At the end of a toy robot's left forearm sits a claw-shaped hand, purely for looks, which children will nevertheless pull: design for 67 N along the forearm and 18 N sideways at the palm. Counted from the upright axis of the palm, the wrist's face is 2.8 mm behind, and its pocket goes 5.05 mm further back, is open toward the body, 3.8 mm high at that open side and closing by 3° on each flank, and ends 1.15 mm outside the axis, where a cross rib 1.05 mm wide and 0.8 mm high stands 1.35 mm from the pocket's end. A bevel 0.9 mm wide and 0.7 mm high fills the pocket's lower outer corner. A wheel cover passes 4.2 mm inside the axis as the arm turns, and 200,000 claws are needed a year.

ABS matches the arm and bonds to it, and a simple two-part mould gives the shape. A tongue 3.5 mm thick, 3.7 mm high and 5 mm deep slides sideways into the wrist and is glued. Its flanks taper by 3° with the pocket, so they slide home without scraping off the glue, which fills the 0.05 mm left at each flank.

A groove 0.8 mm deep takes the wrist's rib. Behind it 1.2 mm of tongue is left, about 4 mm² in shear, so 67 N gives 17 MPa before the glue carries anything. Sideways, 18 N × 2.8 mm bends the tongue at the wrist with about 7 MPa.

The palm is a 5.4 mm disc, cored from below with a 2.8 mm hole to keep it from sinking. The mould parts just under the thumb, which is why the thumb exists only above that plane. It reaches 3.5 mm inward and clears the wheel cover by 0.7 mm.

The model, in FreeCAD:

```python
"""Left claw. About the palm's axis; the forearm lies toward +y."""

import math
import FreeCAD as App
import Part
from FreeCAD import Vector

DRAFT = 0.7
SHUT_OFF = 3  # lean of the tongue's flanks, the same as the pocket's
CUFF = [(2.6, 4.1, 7.4, 7.4, 3.8), (7, 3.9, 7.3, 7.3, 3.8), (12.8, 3.3, 7, 7, 3.8)]
WRIST_X, PALM_X, PALM_S = 21.4, 23.9, 15.6
TONGUE_W, TONGUE_H, TONGUE_L, TONGUE_BEVEL, TONGUE_KEY = 3.5, 3.7, 5, 0.9, 0.8  # holds the claw in the wrist
PALM_D, PALM_CAP_D, CLAW_TOP, CLAW_BOTTOM, CLAW_PARTING = 5.4, 4.6, 2.9, -3.2, 1.2
PALM = [(1.5, 2), (1, -2.3), (3.9, -2.2), (4.4, -0.9), (3.6, 1.5)]
FINGER = [(2.5, -2), (2.2, -3.9), (1.6, -5.2), (0.8, -5.8), (-1.6, -6.2), (-1.2, -7.3), (1.3, -7.2), (2.9, -5.7), (4.1, -4), (3.7, -2)]
THUMB = [(-1.9, 1.6), (-3.5, -0.1), (-2.7, -2.5), (-0.5, -2)]
KNUCKLES, KNUCKLE_D = [(3.55, -4.1), (1.4, -6.8)], 1.3


def polygon(points):
    """A closed wire through the points."""
    return Part.makePolygon(points + points[:1])


def inset(points, distance):
    """The corners of a counterclockwise outline, with its sides moved inward."""
    corners = [Vector(x, y, 0) for x, y in points]
    moved = []
    for i, corner in enumerate(corners):
        before = corner - corners[i - 1]
        after = corners[(i + 1) % len(corners)] - corner
        n1 = Vector(-before.y, before.x, 0).normalize()
        n2 = Vector(-after.y, after.x, 0).normalize()
        p = corner + (n1 + n2) * (distance / (1 + n1.dot(n2)))
        moved.append((p.x, p.y))
    return moved


def drawn(outline, start, end):
    """The outline, true to size at start, drawn along z to end and shrinking by the draft."""
    shrunk = inset(outline, abs(end - start) * math.tan(math.radians(DRAFT)))
    return Part.makeLoft([polygon([Vector(x, y, start) for x, y in outline]),
                          polygon([Vector(x, y, end) for x, y in shrunk])], True, True)


def pin(u, v, d, start, end):
    """A round boss or hole of diameter d at start."""
    length = abs(end - start)
    return Part.makeCone(d / 2, d / 2 - length * math.tan(math.radians(DRAFT)), length,
                         Vector(u, v, start), Vector(0, 0, 1 if end > start else -1))


def turned(profile):
    """A profile of (radius, height) turned about the z axis."""
    face = Part.Face(polygon([Vector(r, 0, z) for r, z in profile]))
    return face.revolve(Vector(0, 0, 0), Vector(0, 0, 1), 360)


def tongue():
    """The claw's tongue, about the palm's axis. It tapers toward its outer face, where a rib in the wrist keys into its groove."""
    wrist, inner, h = PALM_S - CUFF[-1][0], WRIST_X - PALM_X + 0.1, TONGUE_H / 2
    outer, end = inner + TONGUE_W, wrist + TONGUE_L

    def flank(x, way):
        return x, way * (h - (x - inner) * math.tan(math.radians(SHUT_OFF)))

    section = [(inner, CLAW_PARTING), flank(inner + 0.04, -1), flank(outer - TONGUE_BEVEL, -1),
               (outer, TONGUE_BEVEL - h), flank(outer, 1), flank(inner + 0.02, 1)]
    body = Part.Face(polygon([Vector(x, 1, z) for x, z in section])).extrude(Vector(0, end - 1, 0))
    groove = Part.makeBox(TONGUE_KEY + 1, 1.2, 2 * h, Vector(outer - TONGUE_KEY, end - 2.4, -h))
    return body.cut(groove)


parts = []
for outline, top, bottom in [(PALM, CLAW_TOP, CLAW_BOTTOM + 0.1), (FINGER, CLAW_TOP - 0.3, CLAW_BOTTOM + 0.2)]:
    parts += [drawn(outline, CLAW_PARTING, top), drawn(outline, CLAW_PARTING, bottom)]
for u, v, d, top, bottom in [(0, 0, PALM_D, CLAW_TOP - 0.1, CLAW_BOTTOM),
                             *[(u, v, KNUCKLE_D, CLAW_TOP + 0.2, CLAW_BOTTOM - 0.2) for u, v in KNUCKLES]]:
    parts += [pin(u, v, d, CLAW_PARTING, top), pin(u, v, d, CLAW_PARTING, bottom)]
parts += [drawn(THUMB, CLAW_PARTING, CLAW_TOP - 0.25), tongue()]
parts.append(turned([(0, 2), (PALM_CAP_D / 2, 2), (PALM_CAP_D / 2, CLAW_TOP + 0.3), (PALM_CAP_D / 2 - 0.2, CLAW_TOP + 0.5), (0, CLAW_TOP + 0.5)]))

claw = parts[0].multiFuse(parts[1:]).removeSplitter()
claw = claw.cut(pin(0.2, 0, 2.8, CLAW_BOTTOM, CLAW_PARTING))  # cored from below

result = claw.removeSplitter()
Part.show(result)
```
